- Job: a baby frog that clings to a toy frog's back, left of the spine.
- Datum: a frame whose z axis stands on the back and leans 22 degrees to the left; y points to the big frog's head. Its origin lies 14 mm left of the spine, 36 mm ahead of the rump and 62.5 mm above the floor, just under the back's surface.
- The back is a doubly curved ABS skin. It has two blind conical seats, 0.7 mm deep and 1.6 mm across at the bottom, at (0.4, -13.6) and (-0.4, 3.2).
- Nothing may pierce that skin, which is a watertight hull.
- Room: x from -15 to 17, y from -34 to 12, and 14 mm above the back.
- A child lifts the toy by it: 70 N straight outward.
- Bath water and soap.
- Yearly need: 200,000.

The 70 N pull decides how the baby sits. Its underside is cut to the exact curve of the back, so the trunk's rim and the limbs touch all along and can be solvent bonded. The spread arms and legs alone give more than 100 mm² of contact, which keeps the bond under 70 / 100 = 0.7 MPa. ABS on ABS makes that bond possible.

It is injection moulded, and the parting face has the shape of the back. All limbs are rounded on top and flare toward the skin, so they leave the mould freely.

The trunk is hollow with a wall of about 1.7 mm, because a solid one would sink. Two pegs, about 2.5 mm at the root, hang in this hollow. Their coned tips drop into the seats and fix place and direction while the bond sets, without a hole in the hull. The tips end 0.2 mm above the bottoms of the seats: if they reached the very bottom, a peg moulded 0.1 mm too long would hold the rim that far off the back and spoil the bond. The cones still locate the baby within about 0.2 mm.

The model, in build123d:

```python
"""Baby frog."""

import math
from bisect import bisect
from functools import cache
from itertools import accumulate, pairwise
from build123d import *

DRAFT = 0.7  # degrees, on the pegs
ON_BASE = (Align.CENTER, Align.CENTER, Align.MIN)
SEAM = 46  # height above the floor at which the big frog's back and belly meet
BELLY = 21.5
SKIN_DRAFT = 2
BLEND = 0.8  # how softly the swellings run into each other
SWELLINGS = {
    "trunk": (0, 31, 30.2, 29.5, 45, 20, 29, (2.2, 2.9), (2.4, 2.2)),
    "haunches": (0, 21, 29.7, 19.7, 22, 12, 27, (2, 2.8), (2.6, 2)),
    "rump": (0, 12, 15.5, 11.6, 14, 15.8, 14, (2, 2), (4, 2)),
    "head": (0, 70, 20, 16, 18, 16, 20, (2.4, 2.6), (2.2, 2.3)),
    "snout": (0, 80, 22, 14, 21.5, 8.8, 22, (2.2, 2.3), (2, 2.1)),
    "nose": (0, 92, 8, 6, 7, 6, 5, (2.4, 2), (2, 2)),
    "cheek": (21, 65, 10.5, 10.5, 11.5, 9, 17, (2, 2.1), (2, 2)),
    "brow": (11.8, 73.5, 11.8, 17, 12, 20.7, 8, (2.3, 2), (2.1, 2.4)),
    "belly": (0, 52, 23, 48.5, 45, 7, 40, (4, 3.6), (5, 3.2)),
}
BABY_AT, BABY_LEAN, BABY_WALL = (-14, 36, 62.5), 22, 1.7
BABY_TRUNK = [(0.4, -13.6, 1.5, 6.2, 6), (0.4, -8.5, 1.5, 6.2, 6.6), (0, -2.5, 1.5, 4.6, 6.2), (-0.4, 3.2, 2.5, 5.2, 6.2)]
BABY_LIMBS = [
    [(-2.6, 2.2, 7.6, 2.1, 2.7)],  # eyes
    [(1.9, 2.2, 7.8, 2.1, 2.7)],
    [(4.5, -4, 1.5, 2.8, 3.4), (8.5, -3.8, 0.5, 2.7, 3.2), (11.6, -2, 0.8, 2, 3)],  # arms
    [(-5, -2, 1.5, 2.4, 3.4), (-7.6, -4.5, 1.5, 2.1, 3.3), (-7.2, -9.8, 1.2, 1.9, 3.2)],
    [(5.8, -15.5, 2, 2.8, 3.4), (8.2, -19, 1.2, 2.2, 3.2), (8.3, -26, 0.6, 1.8, 2.8)],  # legs
    [(-3.5, -17.5, 1, 3.4, 3.4), (-8, -18.4, 0.8, 2.4, 3), (-8.6, -21, 0.8, 2, 2.8)],
    [(8.8, -28.6, 1, 2, 3), (11.4, -27.4, 0.4, 1.9, 2.6)],  # feet
    [(-8, -23.6, 1, 2, 3), (-10.2, -24.2, 0.4, 1.6, 2.2)],
]


def polar(r, angle, x=0, y=0):
    return (x + r * math.cos(math.radians(angle)), y + r * math.sin(math.radians(angle)))


BABY_FRAME = Plane(Pos(BABY_AT) * Rot(0, -BABY_LEAN, 0))


def soft_max(values, blend):
    """The greatest of the values, with the corners between them rounded."""
    top = max(values)
    return top + blend * math.log(sum(math.exp((v - top) / blend) for v in values))


def outside(x, y, z, side, inset):
    """About how far a point lies outside the body's skin; z runs from the seam toward that side (1 back, -1 belly)."""
    depths = []
    for at_x, at_y, half, back, front, height, depth, across, along in SWELLINGS.values():
        a, b, c = half - inset, (front if y > at_y else back) - inset, (height if side > 0 else depth) - inset
        n, m = across[side < 0], along[y > at_y]
        for centre in {at_x, -at_x}:
            r = ((abs((x - centre) / a) ** n + (max(z, 0) / c) ** n) ** (m / n) + abs((y - at_y) / b) ** m) ** (1 / m)
            depths.append((1 - r) * math.sqrt(10 * min(a, b)) - z * math.tan(math.radians(SKIN_DRAFT)))
    gap = -soft_max(depths, BLEND)
    return gap if side > 0 else soft_max([gap, z - (SEAM - BELLY + 0.7 - inset)], 1.2)


def on_skin(start, way, side=1, inset=0.0):
    """Where a ray from a point inside the body meets its skin."""
    start, way, near, far = Vector(start), Vector(way).normalized(), 0, 64
    (x, y, z), (dx, dy, dz) = start, way
    while far - near > 1e-6:
        r = (near + far) / 2
        near, far = (near, r) if outside(x + r * dx, y + r * dy, side * (z + r * dz - SEAM), side, inset) > 0 else (r, far)
    return start + way * near


@cache
def skin(side, inset=0.0):
    """Back (1) or belly (-1), lofted through cross sections that run 1.5 past the seam; with inset, the room inside."""

    def point(y, angle):
        across, up = polar(1, angle)
        return on_skin((0, y, SEAM - 1.5 * side), (across, 0, side * up), side, inset)

    rump, nose = on_skin((7, 40, SEAM), (0, -1, 0), side, inset).Y, on_skin((2, 60, SEAM), (0, 1, 0), side, inset).Y
    flank = [point(rump + (nose - rump) * (1 - math.cos(math.pi * k / 200)) / 2, 45) for k in range(201)]
    run = [0, *accumulate((b - a).length for a, b in pairwise(flank))]
    sections = []
    for s in (run[-1] * k / 64 for k in range(65)):
        i = min(bisect(run, s), 200) - 1
        y = flank[i].Y + (flank[i + 1].Y - flank[i].Y) * (s - run[i]) / (run[i + 1] - run[i])
        right = [point(y, angle) for angle in range(0, 91, 5)]
        points = right + [Vector(-p.X, p.Y, p.Z) for p in right[-2::-1]]
        way = (point(y, 0.25) - right[0]) * 20
        arch = Edge.make_spline(points, [way, Vector(way.X, 0, -way.Z)], parameters=list(range(len(points))), scale=False)
        sections.append(Wire([arch, Edge.make_line(points[-1], points[0])]))
    return Solid.make_loft(sections)


def relief(limbs, floor, step, blend):
    """Rounded limbs that stand along z and flare toward the floor, as one loft. A limb is a chain of (x, y, z, half width, height)."""
    chains = [[[u + (v - u) * k / 10 for u, v in zip(a, b)] for a, b in pairwise(limb) for k in range(10)] + [limb[-1]] for limb in limbs]

    def crown(x, y, at_x, at_y, z, half, height):
        d = math.hypot(x - at_x, y - at_y) / half
        return z + height * (math.sqrt(1 - d * d) if d < 0.96 else 0.28 - 3.43 * (d - 0.96))

    def top(x, y):
        return soft_max([floor, *(max(crown(x, y, *knot) for knot in chain) for chain in chains)], blend)

    def grid(axis):
        low, high = min(k[axis] - k[3] for c in chains for k in c) - 4, max(k[axis] + k[3] for c in chains for k in c) + 4
        return [low + step * i for i in range(math.ceil((high - low) / step) + 1)]

    sections = []
    for x in grid(0):
        points = [Vector(x, y, top(x, y)) for y in grid(1)]
        base = [points[-1], Vector(x, points[-1].Y, floor - 2), Vector(x, points[0].Y, floor - 2), points[0]]
        sections.append(Wire([Edge.make_spline(points, parameters=list(range(len(points)))), *(Edge.make_line(a, b) for a, b in pairwise(base))]))
    return Solid.make_loft(sections)


def baby_seat(x, y):
    """Height of the big frog's back in the baby's frame."""
    return BABY_FRAME.to_local_coords(on_skin(BABY_FRAME.from_local_coords((x, y, -14)), BABY_FRAME.z_dir)).Z


@cache
def baby_form(wall=0.0):
    """The baby before its underside is cut to the back; with wall, the hollow in its trunk."""
    limbs = [BABY_TRUNK] if wall else [BABY_TRUNK, *BABY_LIMBS]
    return relief([[(x, y, baby_seat(x, y) + lift, half - wall, height - wall) for x, y, lift, half, height in limb] for limb in limbs], -12, 0.5, 0.4)


def peg(d, z0, z1, mode=Mode.ADD, draft=DRAFT):
    """A round peg or hole at each current location, d across at z0 and narrowing toward z1."""
    length = abs(z1 - z0)
    with Locations(Location((0, 0, z0), (0 if z1 > z0 else 180, 0, 0))):
        if draft:
            Cone(d / 2, d / 2 - length * math.tan(math.radians(draft)), length, align=ON_BASE, mode=mode)
        else:
            Cylinder(d / 2, length, align=ON_BASE, mode=mode)


def peg_seats():
    """The bottoms of the seats in the back for the baby's pegs."""
    return [(x, y, baby_seat(x, y) - 0.7) for x, y, *_ in BABY_TRUNK[::3]]


def baby_pegs():
    """Two pegs that hang in the baby's hollow and locate it on the back; they end 0.2 above the bottoms of their seats."""
    with BuildPart() as pegs:
        for seat, (*_, lift, _, height) in zip(peg_seats(), BABY_TRUNK[::3]):
            with Locations(seat):
                peg(2.5, lift + height - 0.4, 0.7)  # its root lies inside the hollow's sloping roof all round
                peg(2.3, 0.7, 0.2, draft=38)
    return pegs.part


with BuildPart() as baby:
    add(baby_form())
    split(bisect_by=Plane.XY.offset(-11))
    add(BABY_FRAME.to_local_coords(skin(1)), mode=Mode.SUBTRACT)
    add(baby_form(BABY_WALL), mode=Mode.SUBTRACT)
    add(baby_pegs())

result = baby.part
```
